The shaft joins a drone's spinning motor bell to its two bearings. Propeller torque goes straight into the bell, so the shaft carries only a pull of up to 640 N away from the bearings, half from thrust and half from a spring washer, and a bending moment of 44 N·m that reverses every turn at up to 2500 rpm.

Measure down from the bell's outer face. The bell's 17 mm bore is 28.5 mm long. The spring washer fills the next 2.5 mm, and 6003 bearings (17 mm bore, 10 mm wide) lie from 31 to 41 mm and from 67 to 77 mm. A cover leaves room down to 81 mm. Above the face, the propeller's 6 mm plate has a 20.1 mm hole that must be centred. Rain reaches the motor, and mass counts. 16,000 a year.

Thrust should not rest on a press fit alone, so the shaft has a head 19.9 mm across that the bell pulls against. Standing 3 mm proud, it also centres the propeller's plate. At the other end, a 16.2 mm groove takes a standard circlip just under the lower bearing and passes the thrust to it.

A 12 mm bore, 70 mm deep from the lower end, saves weight and leaves the head solid. The tube that remains has a section modulus of 363 mm³, so 44 N·m gives 121 MPa. That is modest for hardened 420 stainless, which also resists rain and wear from the bearing rings.

It is a round part, so it is turned from bar, then hardened and ground on its seats. The bearing seats are 17.00 mm for a push fit. The last 25.5 mm under the head is 17.04 mm, a press fit in the bell, with a short taper to start it.

The model, in build123d:

```python
"""Motor shaft. The bell's outer face lies at z = 121, and the bearings lie below it, toward lower z."""

from typing import NamedTuple
from build123d import *

ADD = Mode.ADD
CUT = Mode.SUBTRACT
UP = (0, 0, 1)
PITCH = {3: 0.5, 4: 0.7, 5: 0.8, 6: 1.0, 8: 1.25, 10: 1.5}
HUB_Z = 121
SPIGOT_Z = 44
SHAFT_D = 17
BEARING_W = 10
BEARING_Z = (80, 44)
SEAT_TOP = BEARING_Z[0] + BEARING_W
SHAFT_END, SHAFT_HEAD_D, SHAFT_HEAD_H, SHAFT_PRESS, SHAFT_BORE, SHAFT_BORE_DEPTH = 41, 20, 3, 0.04, 12, 70
GROOVE_D, GROOVE_W, WAVE_H = 16.2, 1.1, 2.5  # DIN 471 groove


class Bore(NamedTuple):
    """A machined hole: "drill", "ream", or "tap" (d and depth are the thread's)."""
    at: tuple
    along: tuple
    d: float
    depth: float
    kind: str = "drill"
    fine: float = 0

    @property
    def pitch(self):
        return self.fine or PITCH[self.d]

    @property
    def drilled(self):
        """Diameter and depth of the drill that goes first."""
        if self.kind == "tap":
            return round(self.d - self.pitch, 1), self.depth + 2 * self.pitch
        return (round(self.d - 0.2, 1), self.depth + 1) if self.kind == "ream" else (self.d, self.depth)


def drill(holes):
    for hole in holes:
        d, depth = hole.drilled
        start = Plane(hole.at, z_dir=hole.along)
        tool = Solid.make_cylinder(d / 2, depth, start) + Solid.make_cone(d / 2, 0, 0.3 * d, start.offset(depth))
        add(tool + Solid.make_cylinder(hole.d / 2, hole.depth, start), mode=CUT)


def outline(points, radius=0, plane=Plane.XY):
    """A face through the points; a third number rounds that corner."""
    flat = [p[:2] for p in points]
    if sum(a[0] * b[1] - a[1] * b[0] for a, b in zip(flat, flat[1:] + flat[:1])) < 0:
        flat.reverse()
    with BuildSketch(mode=Mode.PRIVATE) as sketch:
        Polygon(*flat, align=None)
        for point in points:
            if r := point[2] if len(point) > 2 else radius:
                fillet(sketch.vertices().sort_by_distance((*point[:2], 0))[0], r)
    return plane * sketch.face()


def turned(profile, mode=ADD):
    """Revolves (radius, z) points about z."""
    revolve(outline(profile, plane=Plane.XZ), Axis.Z, mode=mode)


BELL_NOSE = SEAT_TOP + WAVE_H

r, seat, head, top = SHAFT_D / 2, (SHAFT_D + SHAFT_PRESS) / 2, SHAFT_HEAD_D / 2 - 0.05, HUB_Z + SHAFT_HEAD_H
with BuildPart() as part:
    turned([(0, SHAFT_END), (r - 0.5, SHAFT_END), (r, SHAFT_END + 0.5), (r, SPIGOT_Z - GROOVE_W), (GROOVE_D / 2, SPIGOT_Z - GROOVE_W), (GROOVE_D / 2, SPIGOT_Z),
            (r, SPIGOT_Z), (r, BELL_NOSE + 2), (seat, BELL_NOSE + 3), (seat, HUB_Z), (head, HUB_Z), (head, top), (0, top)])
    drill([Bore((0, 0, SHAFT_END), UP, SHAFT_BORE, SHAFT_BORE_DEPTH)])

result = part.part
```
